A service door hangs on two hinges at the front sill of a sheet-steel cabinet, and behind each hinge a stiffener must carry the open door's moment down into the floor. Take the inside corner of floor and plinth as datum: the 2 mm plinth rises 46.6 mm, then the frame leans back by 22° and ends at an opening about 50 mm further up the slope. The bend at the datum has an inside radius of 2 mm. A person leaning on the open door with 100 N puts 21 N m on each hinge, about the sill's long axis. A control plate begins 70 mm behind the plinth, and the door's arm sweeps past 5 mm from the stiffener's middle plane. We need 80 a year.

The 2 mm plinth cannot take this moment alone: over a strip 100 mm wide, 21 000/(100 · 2²/6) = 315 MPa, more than soft sheet bears. A plate on edge can. I use 6 mm S235, which leaves 2 mm to the passing arm.

The plate follows plinth and frame to just below the opening and stands on a foot that reaches 63 mm back, 7 mm short of the control plate. At the knee it is 42 mm deep, so the stress is 21 000/(6 · 42²/6) = 12 MPa.

The corner at the datum is cut off by 4 mm to clear the bend, and the knee is rounded. Heel and upper tip end in blunt edges about 10 mm wide, so the welds do not run out on a point. It is laser cut flat with no bends, then welded in and powder coated with the cabinet. The welds run only on the side away from the arm, since a 2 mm bead on the near side would fill the arm's gap. With a throat of 1.4 mm, the 46 mm along the frame take the moment at 21 000/(1.4 · 46²/6) = 43 MPa.

The model, in CadQuery:

```python
"""Sill gusset. Behind each hinge, it takes the open door's moment from the sill into the floor.
The inside corner of floor and plinth lies at y = -147, z = 32; y runs back, z up, and x = 0 is the plate's middle plane."""

import math
import cadquery as cq

TOE = -149
FOOT_H = 30
PLINTH_H = 49
SLOPE = 22
WALL = 2
KNEE = FOOT_H + PLINTH_H
FLOOR = FOOT_H + WALL
FRONT_WINDOW_S = (50, 335)
LUG_T = 6
GUSSET_FOOT = 63
GUSSET_TIP = 10


def slope_yz(s, n):
    a = math.radians(SLOPE)
    return (
        TOE + s * math.sin(a) - n * math.cos(a),
        KNEE + s * math.cos(a) + n * math.sin(a),
    )


plinth, sill, corner = TOE + WALL, FRONT_WINDOW_S[0] - WALL, 2 * WALL
heel, knee = plinth + GUSSET_FOOT, KNEE - WALL * math.tan(math.radians(SLOPE / 2))
heel_top = (heel, FLOOR + GUSSET_TIP)
sill_tip = slope_yz(sill, -WALL - GUSSET_TIP)
plinth_top = (plinth, knee)

gusset = (
    cq.Workplane("YZ")
    .polyline([
        (plinth + corner, FLOOR),
        (heel, FLOOR),
        heel_top,
        sill_tip,
        slope_yz(sill, -WALL),
        plinth_top,
        (plinth, FLOOR + corner),
    ])
    .close()
    .extrude(LUG_T / 2, both=True)
)

for y, z in (heel_top, sill_tip, plinth_top):
    gusset = (
        gusset.edges("|X")
        .edges(cq.selectors.NearestToPointSelector((0, y, z)))
        .fillet(corner)
    )

result = gusset
```
